A grooved ball bearing is clamped to a plate by a screw much thinner than its bore. The sleeve fills the space between them and carries most of the clamping force.

- Bearing: bore 20 mm, inner ring 20.6 mm wide.
- Screw: 3/8-16, 9.525 mm in diameter, tightened to 34 kN.
- Below the sleeve and ring lies a flat washer with a 10 mm hole; above them, a hardened washer with a 10.6 mm hole.
- The upper washer must grip the inner ring first, with about 12 kN. It bends 0.05 mm at that load, and the sleeve must take the rest.
- The sleeve centres the bearing on the screw and slides in by hand.
- Yearly need: 1,120.

Length is the size that matters here. The washer should bend 0.05 mm on the ring before it lands, so the sleeve is 20.55 mm long against a ring of 20.6 mm. Inner rings of normal-class bearings may be up to 0.12 mm narrower than that, and a sleeve of 20.55 mm would then leave the ring loose. So each ring is measured, and the ends of its sleeve are ground to 0.05 mm less than its width.

Of the 34 kN, 22 kN then passes through the sleeve. Its smallest end contact lies between the washer's 10.6 mm hole and the end chamfer at 19 mm, about 195 mm². The pressure is 113 MPa, which plain C45 takes without hardening.

It is turned from bar, reamed and parted off, then ground outside to 19.98 mm for a hand fit in the bearing. The bore of 9.555 mm is 0.03 mm larger than the screw, so the bearing is centred closely. Chamfers of 0.5 mm on the outer edges lead it into the bearing.

The part in CadQuery (millimetres):

```python
"""Sleeve."""

import cadquery as cq

IN = 25.4
UNC_3_8 = (3 / 8 * IN, IN / 16)
ROLLER_BORE = 20
ROLLER_W = 20.6
SLEEVE_D = ROLLER_BORE - 0.02  # slides into the 5204 bore
SLEEVE_L = ROLLER_W - 0.05  # ground to suit the ring: the upper washer clamps the ring, then lands on the sleeve
SLEEVE_BORE, SLEEVE_EDGE = UNC_3_8[0] + 0.03, 0.5

result = (
    cq.Workplane("XY")
    .circle(SLEEVE_D / 2)
    .extrude(SLEEVE_L)
    .edges("%CIRCLE")
    .chamfer(SLEEVE_EDGE)
    .faces(">Z")
    .workplane(origin=(0, 0, 0))
    .hole(SLEEVE_BORE)
)
```
